An angle sensor reads the position of our valve's shaft from a magnet on the shaft's end. Design the piece that carries the magnet. It must also keep the drive gear from sliding off the shaft.

Heights are from the top of the gear's hub, on the shaft's axis:

- Gear hub: 30 mm outside, 16 mm bore. It rests on a shoulder of the shaft, and a key takes the torque.
- Shaft end: 0.5 mm below the hub's top, with an M6 thread 14 mm deep.
- Magnet: disc, 10 mm across, 5 mm thick, magnetised across its diameter, glued in.
- Sensor: its face is at 10.25 when the valve is shut. The shaft sinks 2 mm before it swings through 75 degrees. Keep the magnet close, but it must never touch.

The surroundings are dry air below 60 C. Quantity: 400 a year.

One turned piece does both jobs: a stud screws into the shaft, a flange holds the gear down, and a cup holds the magnet. It is 6061-T6, because a magnetic steel would draw the field away from the sensor.

The magnet's face stands 9.5 mm above the hub. That leaves 0.75 mm to the sensor when shut and 2.75 mm while the shaft swings.

The flange is 22 mm across, so it bears on the hub 3 mm beyond its 16 mm bore. The shaft ends just below the hub, so the flange clamps the gear and not the shaft.

The M6 stud is 12 mm long with a 4.6 mm relief under the flange, so the thread can run out and the flange seats flat. Tightened to 2 N m it pulls about 2 / (0.2 x 0.006) = 1.7 kN, or 100 MPa in the relief. That stretches the 2 mm relief by only 0.003 mm, too little to keep the stud from working loose, and three quarters of a turn would bring the magnet up against the sensor. So the stud goes in with thread locker.

Two flats, 14 mm apart, take a spanner and still leave almost 2 mm of wall round the 10.1 mm magnet seat.

The model, in CadQuery:

```python
"""Magnet carrier. Heights count from the valve's chamber flange, 221 below the top of the gear's hub when shut."""

import cadquery as cq

HUB_TOP = 221
MAGNET_D, MAGNET_H, MAGNET_TOP, CARRIER_AF, CARRIER_FLAT = 10, 5, 230.5, 14, 5  # 0.75 under the sensor when shut, 2.75 while the shaft swings
CARRIER_SIDE = [(2.3, HUB_TOP - 12), (3, HUB_TOP - 11.3), (3, HUB_TOP), (11, HUB_TOP), (11, HUB_TOP + 3), (8, HUB_TOP + 3),
                (8, MAGNET_TOP)]
CARRIER_RELIEF = (4.6, HUB_TOP - 2, HUB_TOP)


def rod(side):
    return (
        cq.Workplane("XZ")
        .polyline([(0, side[0][1]), *side, (0, side[-1][1])])
        .close()
        .revolve(360, (0, 0), (0, 1))
    )


def neck(d, low, high):
    return cq.Workplane("XY", origin=(0, 0, low)).circle(d / 2 + 5).circle(d / 2).extrude(high - low)


flats = (
    cq.Workplane("XY", origin=(0, 0, MAGNET_TOP))
    .pushPoints([(0, -CARRIER_AF), (0, CARRIER_AF)])
    .rect(2 * CARRIER_AF, CARRIER_AF)
    .extrude(-CARRIER_FLAT)
)

carrier = (
    rod(CARRIER_SIDE)
    .cut(neck(*CARRIER_RELIEF))
    .cut(flats)
    .faces(">Z")
    .workplane(origin=(0, 0, MAGNET_TOP))
    .hole(MAGNET_D + 0.1, MAGNET_H)
)

result = carrier
```
